- The main spring of a car's front strut, standing round the damper.
- Heights are from the lower seat's groove. Fitted, with the strut extended, it fills 287 mm and presses with about 2.1 kN.
- It must carry 5.5 kN some 90 mm lower and survive the full 150 mm of stroke with its coils apart.
- Lower rubber groove: 46 mm mean radius, centred 6 mm off the strut's axis; seen from above, the wire's tip lies 90 degrees clockwise from that offset. Upper groove: 51 mm mean radius, on the axis. Both are flat, support about 225 degrees of wire and have a stop for its tip.
- Both grooves are cut for 15 mm wire.
- A bellows 85 mm across works inside it, and lands on the lower pigtail for the last 75 mm of the stroke; the car leaves a 200 mm circle outside.
- Stone chips, salt, -40 °C; 100,000 a year.

From 2.1 kN to 5.5 kN in some 90 mm asks for about 37 N/mm. With 15 mm wire on a 76 mm mean radius, some 3.9 working turns give that. The outside is 167 mm, well inside the circle. The main coils leave the bellows 137 mm, but the lower pigtail's bore is only 77 mm: in the last 75 mm of the stroke the bellows stands on the pigtail and folds up.

At full stroke the force is 37 x (56 + 150) = 7.6 kN, and the shear 8 x 7,620 x 152 / (π x 15³) = 874 MPa. Wire of 14 mm would see 1,075 MPa. Even so, it takes tempered SiCr wire, shot peened and preset; ordinary spring steel would take a set.

The main coils sit at a 63 mm pitch when fitted and close to about 25 mm, leaving 10 mm between wires. Each end winds in over half a turn to a flat pigtail of 225 degrees that fills its groove. The lower transition also brings the coils back from the offset groove to the strut's axis.

A CNC coiler winds it, and powder coat protects it. The program draws it as fitted; free, after presetting, it must stand 287 + 56 = 343 mm, or it has no preload.

The part in CadQuery (millimetres):

```python
"""Spring, drawn as fitted, 287 mm long. Free, it stands 56 mm taller."""

import math
import cadquery as cq

WIRE = 15
COIL_R = 76
COIL_PITCH = 63
FOOT_COIL_R, TOP_COIL_R, END_COIL = 46, 51, 225  # both ends wind in to pigtails, which lie flat for so many degrees
SEAT_OFFSET, SEAT_ANGLE, SPRING_TURN = 6, 225, 135  # the lower pigtail and its pan stand off the tube's axis, outboard and to the left; angle of the wire's lower tip
WINDING = [(END_COIL, FOOT_COIL_R, 0), (45, FOOT_COIL_R, 48), (180, (FOOT_COIL_R + COIL_R - SEAT_OFFSET) / 2, 76), (1215, COIL_R, COIL_PITCH),
           (180, (COIL_R + TOP_COIL_R) / 2, 30), (END_COIL, TOP_COIL_R, 0)]  # degrees, radius, pitch


def polar(r, degrees):
    return r * math.cos(math.radians(degrees)), r * math.sin(math.radians(degrees))


SEAT_AT = cq.Vector(polar(SEAT_OFFSET, SEAT_ANGLE))

centre, angle, last = SEAT_AT + cq.Vector(0, 0, WIRE / 2), SPRING_TURN, FOOT_COIL_R
spring = cq.Workplane()
for turn, r, pitch in WINDING:
    centre += cq.Vector(polar(last - r, angle))
    place, rise = cq.Location(centre, (0, 0, angle)), pitch * turn / 360
    section = cq.Workplane("XZ").moveTo(r, 0).circle(WIRE / 2)
    if pitch:
        coil = section.sweep(cq.Wire.makeHelix(pitch, rise, r), isFrenet=True)
    else:
        coil = section.revolve(turn, (0, 0), (0, 1))
    spring = spring.union(cq.Workplane(obj=coil.val().moved(place)))
    centre, angle, last = centre + cq.Vector(0, 0, rise), angle + turn, r

result = spring
```
